Three swinging blades spin under a robotic mower on a circle of 160 mm, set anywhere from 20 to 60 mm above the ground. We need the guard round them. It hangs from the flat underside of the chassis, 84 mm up, and nothing on it may come lower than 30 mm.

Measured from the blade axis, the battery bay's wall is 99 mm behind and the side skirts begin 96 mm to each side. A caster swivels 140 mm ahead, and its wheel sweeps a 55 mm radius about that point; it may be knocked about 4 mm nearer. The guard has to stop a lost blade, 2.5 g at 23 m/s, and live with wet grass and stones. Yearly need: 30,000.

A ring is the natural shape. Its outside radius is 95 mm, which just clears the skirts, with a 2.5 mm wall in moulded PP-GF30. That is stiff and doesn't soak up water. A lost blade brings ½ × 0.0025 × 23² = 0.7 J; that the wall stops it is to be tested.

The lower edge turns in to a radius of 84 mm, 33 mm above the ground. That leaves 4 mm to the blade tips as they pass it and stiffens the free edge. The edge keeps that height at the rear too: cut back there to 38.5 mm, it would let a lost blade out at any cut under that. At the lowest cut the blades still run 13 mm below it. So the ring as drawn fails to stop a lost blade at any cut under 33 mm: the blade flies out beneath the edge. The 30 mm limit rules out a ring deep enough for a 20 mm cut, so one need must give before this is made, and the choice is the lead engineer's: either the lowest cut rises to 36 mm, or the limit is lifted for a ring that rides up and down with the blades, its edge 3 mm below them and so down to 17 mm. I would raise the cut, for this ring then stays as it is.

In front a cone about the caster's axis, 61 mm in radius at wheel-centre height, dents the ring, so the wheel has over 5 mm of room. A 2.5 mm wall follows the cone and closes the ring behind the wheel. With the swivel 140 mm ahead no wall fits there, and some 35 degrees of the ring would stand open to a lost blade. 84 mm to the wall's inside, 2.5 mm of wall and the cone's 61 mm add up to 147.5 mm, so I ask the chassis's designer to set the swivel 148 mm ahead, 8 mm further than the brief has it. The guard is drawn for that and can't be fitted without it: at 140 mm the wheel would sweep 1.5 mm into the lip. Grass comes in only under the edge; whether wet grass clogs the closed ring is to be tested. The cone leans 4 degrees, so the wall draws freely from the mould. Four tabs at the top edge take screws from below.

The model, in OpenSCAD:

```openscad
// Blade guard.

$fn = 240;

WALL = 2.5;
CASTER_LEAN = 4;  // draft of the wall behind the caster
CLEAR_MEDIUM = 4.0;  // clears 3.5 thread-forming screws
DECK_Z = 84;
CUTTER_X = 162;
GUARD_R = 95;
GUARD_LIP_R = 85;
GUARD_Z = 33;
GUARD_INSIDE = [
    [GUARD_LIP_R - 1, GUARD_Z - 1],
    [GUARD_LIP_R - 1, GUARD_Z + 1],
    [GUARD_R - 1 - WALL, 43, 8],
    [GUARD_R - WALL, DECK_Z + 1]
];  // runs 1 past both edges
GUARD_SCREW_R = 102;
GUARD_ANGLES = [50, 145, 215, 310];
CASTER_X = 288;  // puts the swivel 148 ahead of the blade axis, as asked of the chassis
CASTER_R = 33;
TRAIL = 22;
SWIVEL_X = CASTER_X + TRAIL;

function xy(p) = [p[0], p[1]];
function unit(v) = v / norm(v);

// The points of an arc of radius r that rounds corner p between directions u and v.
function bend(p, u, v, r) =
    let (
        turn = atan2(u[0] * v[1] - u[1] * v[0], u * v),
        side = sign(turn),
        start = p - u * r * tan(abs(turn) / 2),
        centre = start + side * r * [-u[1], u[0]],
        first = atan2(u[1], u[0]) - 90 * side,
        steps = ceil(abs(turn) * $fn / 360)
    )
    [for (i = [0:steps])
        let (a = first + turn * i / steps)
        centre + r * [cos(a), sin(a)]];

// A closed outline through corners [x, y, radius].
module outline(corners) {
    n = len(corners);
    polygon([
        for (k = [0:n - 1])
            let (
                c = corners[k],
                p = xy(c),
                u = unit(p - xy(corners[(k + n - 1) % n])),
                v = unit(xy(corners[(k + 1) % n]) - p)
            )
            each (len(c) > 2 ? bend(p, u, v, c[2]) : [p])
    ]);
}

// The cone in which the caster swings about its swivel axis, placed relative to
// the cutter's axis; with a wall, the cone and the wall round it.
module caster_room(wall = 0) {
    root = 20;
    top = DECK_Z + 6;
    tip = TRAIL + CASTER_R + 6 + wall - (top - CASTER_R) * tan(CASTER_LEAN);
    translate([SWIVEL_X - CUTTER_X, 0, root])
        cylinder(h = top - root, r1 = tip + (top - root) * tan(CASTER_LEAN), r2 = tip);
}

module shell() {
    difference() {
        rotate_extrude()
            outline([
                [GUARD_R, DECK_Z],
                [GUARD_R - 1, 42, 10],
                [GUARD_LIP_R + 1.5, GUARD_Z],
                [0, GUARD_Z],
                [0, DECK_Z]
            ]);
        // leaves a wall behind the caster
        difference() {
            rotate_extrude()
                outline(concat([[0, GUARD_Z - 1]], GUARD_INSIDE, [[0, DECK_Z + 1]]));
            caster_room(WALL);
        }
    }
}

module at_screws() {
    for (angle = GUARD_ANGLES)
        rotate([0, 0, angle])
            translate([GUARD_SCREW_R, 0, 0])
                children();
}

difference() {
    union() {
        shell();
        at_screws()
            translate([0, 0, DECK_Z - WALL])
                linear_extrude(height = WALL)
                    outline([[5.5, 7, 5], [-8.5, 9], [-8.5, -9], [5.5, -7, 5]]);
    }
    at_screws()
        translate([0, 0, DECK_Z - 4])
            cylinder(h = 5, d = CLEAR_MEDIUM);
    caster_room();
}
```
